Eight of these carry the bed of a robot's floor track, 1,600 a year. Each joins the side of a bed beam to an upright M16 levelling stud, and is clamped there between two nuts, each 14.8 mm high.

Take the beam's underside as zero height and its side face as zero distance.
- The stud's axis is 30 mm out, and its top is at 51 mm.
- The floor plate's top is at −5 mm.
- The beam is a steel hollow section whose side is flat from 12 mm upward.
- Floor anchors are drilled from above 80 mm out; stay at least 10 mm clear of their 18 mm holes.

The bed must be adjustable in height by at least 5 mm in all. A hard stop presses a lug with 13 kN from below or 8 kN from above. Fitters use ordinary spanners.

Height is the scarce thing here. Between floor plate and stud top there are 56 mm, and two nuts take 29.6. A 20 mm thick lug leaves 6.4 mm for levelling, above the 5 mm asked.

The load acts 30 mm from the beam, so the root sees 13,000 × 0.03 = 390 Nm. On a section of 80 × 20 mm that is 73 MPa. At 12 mm thick it would be about 200 MPa, too near the yield of S235 for a welded root.

The lug reaches 55 mm out, 25 mm past the stud, and its outer corners are rounded to 25 mm. It stops 16 mm short of the anchor holes. The 17.5 mm hole gives the stud some play sideways.

It is laser-cut from S235 plate, which welds directly to the beam, and drilled in a jig. Its straight back edge is the weld line. It is painted with the bed.

CAD program (FreeCAD, mm):

```python
"""Bed lug. z = 0 is its underside, which is welded on 14 mm above the beam's underside; y runs outward from the middle of the track, with the beam's side face at y = 325."""

import FreeCAD as App
import Part
from FreeCAD import Vector

CLEAR = {3: 3.4, 4: 4.5, 5: 5.5, 6: 6.6, 8: 9, 10: 11, 12: 13.5, 16: 17.5, 20: 22}

BED_HALF = 325
LEVELLERS = (-355, 355)
BED_LUG = (80, 55, 20)

half, tip = BED_LUG[0] / 2, BED_HALF + BED_LUG[1]

lug = Part.makeBox(*BED_LUG, Vector(-half, BED_HALF, 0))
corners = [e for e in lug.Edges
           if abs(e.CenterOfMass.y - tip) < 0.01 and abs(e.CenterOfMass.z - BED_LUG[2] / 2) < 0.01]
lug = lug.makeFillet(25, corners)

hole = Part.makeCylinder(CLEAR[16] / 2, BED_LUG[2] + 2, Vector(0, LEVELLERS[1], -1))

result = lug.cut(hole)
Part.show(result)
```
